Job: fasten a brushless motor to the flat wooden firewall of a small pusher aeroplane, so that it can be removed from behind. All positions are from the shaft's centre.

- Motor: 35 mm across. Its base has four M3 threads, 5.5 mm deep, at radii of 12.5 mm (45° and 225°) and 9.5 mm (135° and 315°).
- The shaft and its 6.4 mm circlip stand 1.5 mm out of the base.
- Firewall: M3 nuts at 45°, 135°, 225° and 315°, radius 20.7 mm. Its edge is 27.9 mm out on those diagonals.
- Screw heads of 5.5 mm must clear the turning bell.
- Three 3 mm leads pass 14.5 mm to one side.
- Loads: 15 N of thrust, 0.33 N m of torque, and 0.14 kg at 4 g, 35 mm behind the firewall.
- 3,000 a year.

Both sets of threads lie on the diagonals, so the mount is a cross with four arms 10 mm wide, 49.4 mm from tip to tip. The leads pass through the open side between two arms.

It is laser-cut from 3 mm aluminium 5052-H32. The motor's screws go in from the firewall's side and are countersunk to 6.8 mm, so the mount lies flat on the wood. An M3 × 8 screw then has 5 mm of thread in the motor. A 9 mm bore clears the circlip, and the 3 mm thickness keeps the shaft's end off the firewall.

The outer screws' heads start 17.95 mm from the centre and clear the bell by 0.45 mm.

Thrust and weight put about 7 N on an arm, at most 11 mm from its screw. Counting only the 3.2 mm of width outside the countersink, that is about 16 MPa. The inner corners are rounded to 3 mm.

The model, in build123d:

```python
"""Motor mount."""

import math
from build123d import *

MOTOR_HOLES = [(45, 12.5), (135, 9.5), (225, 12.5), (315, 9.5)]  # angle and radius
MOUNT_T, MOUNT_ARM, MOUNT_R, MOUNT_BORE = 3, 10, 20.7, 9
M3_CLEAR = 3.2
COUNTERSINK_D = 6.8
CUT = Mode.SUBTRACT


def mount_blank():
    with BuildPart() as mount:
        with BuildSketch() as cross:
            for angle in (45, 135):
                SlotOverall(2 * MOUNT_R + 8, MOUNT_ARM, rotation=angle)
            fillet(cross.vertices().filter_by(lambda v: math.hypot(v.X, v.Y) < MOUNT_ARM), 3)
            Circle(MOUNT_BORE / 2, mode=CUT)
        extrude(amount=MOUNT_T)
    return mount.part


def motor_holes():
    return [Rot(0, 0, angle) * Pos(radius, 0) for angle, radius in MOTOR_HOLES]


with BuildPart() as mount:
    add(mount_blank())
    with Locations(*(place * Rot(180, 0, 0) for place in motor_holes())):
        CounterSinkHole(M3_CLEAR / 2, COUNTERSINK_D / 2, counter_sink_angle=90)
    with PolarLocations(MOUNT_R, 4, 45):
        Hole(M3_CLEAR / 2)

result = mount.part
```
